The fixed upper jaw of an eyelash curler: lashes are pressed against its lower edge by a soft pad that comes up from below. It touches the eyelid every day.

Datum: midway between two upright posts; x away from the eyelid, z up the posts.

- It is carried by two round steel posts, 2.2 mm in diameter and 32.8 mm apart, which end at z = 10.7 mm. It lies on their inner sides and must never work loose.
- The pad's centre line has a radius of 17.5 mm about an upright axis 9.5 mm behind the posts. Its top is at z = 4.5 mm near the posts and rises at 22° from x = 1.8 mm forward. The edge must meet it all along.
- The pad sits between metal lips 2.7 mm apart, which the edge must clear.
- The pad pushes up with 44 N.
- 500,000 a year, with no adjusting at assembly.

A thin curved band does this job, and stamping suits the quantity. It is 0.8 mm stainless 304 strip, blanked, curved and flared in one stroke, then trimmed and tumbled.

Its centre line has the pad's 17.5 mm radius, and the lower edge is cut to the pad's arch so that it lands along the middle. It is centred over the gap between the lips, with 0.95 mm to spare on each side. The outer face, at 17.9 mm radius, rests on the posts and sinks in by 0.04 mm as it is welded. The round posts act as their own weld projections. The band runs about 1 mm past the weld lines at each end.

In the middle it is about 8 mm high, and the top leans away from the lid. All edges are rounded to 0.2 mm and the end corners to 0.8 mm, so nothing sharp meets lid or lashes. The feet of the welds are the weak spot: I estimate a local 255 MPa under 44 N, to be tested.

The model, in CadQuery:

```python
"""Plate. Rounded all round; its lower edge lands on the pad's centre line."""

from math import cos, radians, sin, tan
import cadquery as cq

WIRE = 2.2
JAW_R = 17.5  # centre line of pad and plate, round the eyeball
POST_ANGLE = 60  # sets the posts 33 apart
PLATE_T = 0.8
WELD_SINK = 0.04  # the plate sinks onto the round posts as it is welded
POST_CIRCLE = JAW_R + (PLATE_T + WIRE) / 2 - WELD_SINK
EYEBALL = cq.Vector(-POST_CIRCLE * cos(radians(POST_ANGLE)), 0, 0)
ARCH_START, ARCH_ANGLE, ARCH_R = 1.8, 22, 6  # pad and plate rise from near the posts to the middle, like the lid's edge
JAW_T = 0.5
PAD_H = 4
PLATE_ANGLE, FLARE_START, FLARE_R, FLARE_ANGLE = 64, 11.4, 8, 45
PLATE_TOP = [(-2.6, 7), (0.1, 11.9), (12, 16)]  # the top edge, seen from the side
PLATE_SHOULDER = 3.5
PLATE_CORNER, PLATE_EDGE = 0.8, 0.2  # nothing sharp meets lid or lashes


def rise(x):
    return (x - ARCH_START) * tan(radians(ARCH_ANGLE))


def over(edge, radius):
    """All that lies over an edge of the head, as seen from the side."""
    bend_x, bend_z = edge[1]
    return (
        cq.Workplane("XZ")
        .polyline([*edge, (edge[-1][0], 30), (edge[0][0], 30)])
        .close()
        .extrude(30, both=True)
        .edges(cq.selectors.NearestToPointSelector((bend_x, 0, bend_z)))
        .fillet(radius)
    )


def over_arch(height):
    return over([(-15, height), (ARCH_START, height), (20, height + rise(20))], ARCH_R)


def flare_point(radius, angle):
    """A point of the flare's profile, at that angle from its start."""
    return (
        JAW_R + FLARE_R - radius * cos(radians(angle)),
        FLARE_START + radius * sin(radians(angle)),
    )


def flared_wall(angle):
    """The plate's wall before it is trimmed, to that angle each side."""
    inner, outer = FLARE_R + PLATE_T / 2, FLARE_R - PLATE_T / 2
    return (
        cq.Workplane("XZ", origin=EYEBALL)
        .moveTo(JAW_R - PLATE_T / 2, 0)
        .lineTo(*flare_point(inner, 0))
        .threePointArc(flare_point(inner, FLARE_ANGLE / 2), flare_point(inner, FLARE_ANGLE))
        .lineTo(*flare_point(outer, FLARE_ANGLE))
        .threePointArc(flare_point(outer, FLARE_ANGLE / 2), flare_point(outer, 0))
        .lineTo(JAW_R + PLATE_T / 2, 0)
        .close()
        .revolve(2 * angle, (0, 0, 0), (0, 1, 0))
        .rotate(EYEBALL, EYEBALL + cq.Vector(0, 0, 1), -angle)
    )


plate = (
    flared_wall(PLATE_ANGLE)
    .intersect(over_arch(JAW_T + PAD_H))
    .cut(over(PLATE_TOP, PLATE_SHOULDER))
)
ends = plate.faces("%PLANE").filter(lambda f: abs(f.normalAt().z) < 0.01)
plate = ends.edges("not |Z").fillet(PLATE_CORNER)
sides = plate.faces().filter(lambda f: f.Area() > 100 or f.geomType() == "TORUS")
# the outline of each side, without the line where the flare starts
plate = sides.edges().filter(lambda e: abs(e.Center().z - FLARE_START) > 0.001).fillet(PLATE_EDGE)

result = plate
```
